At the end of each stroke, an air cylinder's piston must land softly and then start again. This part sits in the end cap and takes the landing.

Depths are from the cap's inner end face:
- The recess is 21.2 mm in diameter and 2.0 mm deep, undercut to 22.5 mm from 0.9 mm down to its floor.
- The unloaded piston, in a 25 mm bore, stops 1.5 mm in front of the end face. Metal must not meet metal.
- Air arrives round a 10 mm rod through a 12.2 mm hole in the recess floor.
- A blow carries 0.4 J while air pushes with 412 N.
- At 0.5 MPa the piston must start a 98 N load from rest against this part.
- It is fitted by hand and must stay in place.
- Quantity: 20,000 a year.

Energy and restarting pull in different directions: a broad ring absorbs more but covers more of the piston. I use a TPU ring, 13.5 mm inside, 21 mm outside and 3.5 mm thick. If it gives 1.1 mm, it absorbs 0.4 J + 412 N x 1.1 mm = 0.85 J and leaves 0.4 mm before metal contact. That squeeze is an estimate to be tested.

Without slots, air would press only on the 65 mm² inside the ring: 32 N at 0.5 MPa, too little for 98 N. Four slots, 2 mm wide and 1.5 mm deep, carry air to the piston's rim. About 240 mm² is then pressed, which gives 120 N before friction.

The ring is injection moulded, with the mould parted at its barb and 1° of draft. The 22.2 mm barb snaps behind the recess's 21.2 mm lip, so no glue is needed. Its sloped back eases it in.

The part in FreeCAD (millimetres):

```python
"""Bumper. Origin on the face that the piston meets."""

from math import radians, tan
import FreeCAD as App
import Part
from FreeCAD import Vector

EDGE, LEAD_IN = 0.5, 0.3  # radius of the slots' corners; height of the barb's straight rim
BUMPER_OD, BUMPER_ID, BUMPER_T, BUMPER_PROUD = 21, 13.5, 3.5, 1.5  # should give about 1.1 under the 0.4 J blow, to be tested
BUMPER_BARB_D, BUMPER_BARB_L = 22.2, 0.9  # snaps behind the cap's lip
BUMPER_SLOTS, BUMPER_SLOT_W = 4, 2  # carry air out to the piston's rim while it lies against the bumper
DRAFT = 1


def half_section(*points):
    """A closed outline of (radius, z), to be revolved."""
    outline = [Vector(r, 0, z) for r, z in points]
    return Part.Face(Part.makePolygon(outline + outline[:1]))


slope, barb = tan(radians(DRAFT)), BUMPER_T - BUMPER_BARB_L
bumper = half_section((BUMPER_ID / 2, 0), (BUMPER_OD / 2 - slope * barb, 0), (BUMPER_OD / 2, barb), (BUMPER_BARB_D / 2, barb),
                      (BUMPER_BARB_D / 2, barb + LEAD_IN), (BUMPER_OD / 2, BUMPER_T),
                      (BUMPER_ID / 2 + slope * BUMPER_T, BUMPER_T)).revolve(Vector(0, 0, 0), Vector(0, 0, 1), 360)

# Air slots
slot = Part.makeBox(BUMPER_OD, BUMPER_SLOT_W, 2 * BUMPER_PROUD, Vector(0, -BUMPER_SLOT_W / 2, -BUMPER_PROUD))
slot = slot.makeFillet(EDGE, [e for e in slot.Edges if e.BoundBox.XLength > BUMPER_OD / 2])
for k in range(BUMPER_SLOTS):
    bumper = bumper.cut(slot.rotated(Vector(0, 0, 0), Vector(0, 0, 1), 360 * (k + 0.5) / BUMPER_SLOTS))

result = bumper
Part.show(result)
```
